- Holds the garnet that feeds a waterjet head. The operator judges the level from the floor, several metres away.
- It stands between two square caps, kept 268 mm apart by four rods that take the clamping force.
- Each cap has a round recess, 141 mm across and 3 mm deep, with a flat rubber ring of 130 × 140 mm that is 1.6 mm thick when squeezed.
- A funnel with a rim of 129.4 mm stands inside at the bottom.
- Vented, no pressure. Spray outside, dry garnet inside.
- 100 a year.

The level above the funnel must be visible from any side, so the whole wall is clear. Acrylic tube comes in this size and only needs sawing. Garnet will scratch it in time, but a plain length of tube is cheap to replace.

An outside diameter of 140 mm drops into the 141 mm recesses. A 5 mm wall gives a 130 mm bore, which matches the rubber rings and leaves 0.3 mm round the funnel's rim.

The length follows from the caps: 268 mm plus 3 − 1.6 = 1.4 mm at each end, so 270.8 mm. The rods stop the caps, and the tube feels only the squeeze of its seals. It has no holes or threads where cracks could start.

CAD program (build123d, mm):

```python
"""Hopper."""

from build123d import *

TOP_CAP_Z = (-97, -82)
BOTTOM_CAP_Z = (-390, -365)
CAP_RECESS = 3
HOPPER_D = 140
HOPPER_WALL = 5
HOPPER_GAP = 1.6
TIE_ROD_L = TOP_CAP_Z[0] - BOTTOM_CAP_Z[1]
HOPPER_L = TIE_ROD_L + 2 * (CAP_RECESS - HOPPER_GAP)


def outline(points, radius=0):
    """A face through points (x, y) or (x, y, corner radius)."""
    if sum(a[0] * b[1] - b[0] * a[1] for a, b in zip(points, (*points[1:], points[0]))) < 0:
        points = points[::-1]
    with BuildSketch() as sketch:
        Polygon(*(p[:2] for p in points), align=None)
        for p in points:
            if r := p[2] if len(p) > 2 else radius:
                fillet(sketch.vertices().sort_by_distance((*p[:2], 0))[0], r)
    return sketch.face()


def spin(points, plane=Plane.XY, mode=Mode.ADD):
    """Revolves a section of (radius, height) about the plane's normal."""
    return revolve(plane.location * (Plane.XZ * outline(points)), Axis(plane.origin, plane.z_dir), mode=mode)


def barrel(d, start, end, plane=Plane.XY, bore=0, mode=Mode.ADD):
    return spin(((bore / 2, start), (d / 2, start), (d / 2, end), (bore / 2, end)), plane, mode)


with BuildPart() as part:
    barrel(HOPPER_D, 0, HOPPER_L, bore=HOPPER_D - 2 * HOPPER_WALL)

result = part.part
```
